Two of these carry the flux of a magnet into sheet steel at the face of a gripper; 2,000 are needed a year. Datum: middle of the face that touches the sheet, z up toward the magnet; mm.
- Pull at least 22 N each from a flux of about 36 µWb.
- Seat in a blind pocket, 19.1 x 4.6 with 0.8 corner radii, whose floor is at z 3.8. The pocket's mouth is at z 0.3.
- The housing has a 1.5 hole along x on each side of the pocket, at z 1.8, for spring pins that reach 3 into the shoe from each end. They must press the shoe onto the floor.
- The magnet's steel plate, 15 x 4, stops 0.7 above the floor side.
- Take 25 N sideways across the width.
- Both shoes of a gripper must touch a flat sheet together, within 0.01.
- Resist rust and wear; come out with a punch.

Pull rises with the square of flux density, so the given flux has to leave through a small area. Low-carbon S235 carries it and is milled from flat bar.

The outline is 19 x 4.5, which leaves 0.05 of play all round. A channel 1.5 wide and 0.6 deep splits the face into two teeth. A second relief, 0.4 deep, narrows these to lands 0.5 wide between their ends. About 22 mm² remains: 36 µWb gives 1.62 T and 1.62² x 22e-6 / (2 x 1.257e-6) = 23 N. Teeth of full width would give only 9 N.

The pin hole runs right through, so one punch drives out both pins. It lies at z 1.76, 0.04 below the housing's holes, and so the pins draw the shoe upward. This holds only if the shoe's hole lies 2.04 from its back and the housing's holes 2.00 from the pocket's floor, each within 0.02; beyond that the pins can push the shoe off the floor. Beside the hole 3.0 x 19 of steel remains, where the flux density is only about 0.6 T.

The shoes are ground in pairs on lands and back, which makes them equally high, and then nickel plated against rust. To touch together, they also need pocket floors that lie level with each other.

CAD program (CadQuery, mm):

```python
"""Pole shoe. Ground on lands and back. Origin in the middle of the plane of its lands."""

import cadquery as cq

SHOE_PROUD = 0.3
SHOE_L, SHOE_W, SHOE_H, SHOE_R = 19, 4.5, 3.8, 0.8
TOOTH_GAP, TOOTH_H = 1.5, 0.6
LAND_W, LAND_H, LAND_END = 0.5, 0.4, 0.3  # between their ends the teeth are relieved to narrow lands, which grip with little flux
RELIEF = (SHOE_L - 2 * LAND_END, SHOE_W - 2 * LAND_W)
SHOE_PIN_Z = 1.5  # height of the housing's holes above the pocket's mouth
PIN_DRAW = 0.04  # the shoe's hole lies so much lower, so that the pins pull it onto its seat
PIN_D = 1.5
FOOT = (True, True, False)
SHOE_HOLE_Z = SHOE_PROUD + SHOE_PIN_Z - PIN_DRAW

shoe = (
    cq.Workplane("XY")
    .box(SHOE_L, SHOE_W, SHOE_H, centered=FOOT)
    .edges("|Z")
    .fillet(SHOE_R)
    .cut(cq.Workplane("XY").box(SHOE_L, TOOTH_GAP, TOOTH_H, centered=FOOT))
    .cut(cq.Workplane("XY").slot2D(*RELIEF).extrude(LAND_H))
    .cut(  # right through, so that a punch drives both pins out
        cq.Workplane("YZ", origin=(0, 0, SHOE_HOLE_Z))
        .circle(PIN_D / 2)
        .extrude(SHOE_L / 2, both=True)
    )
)

result = shoe
```
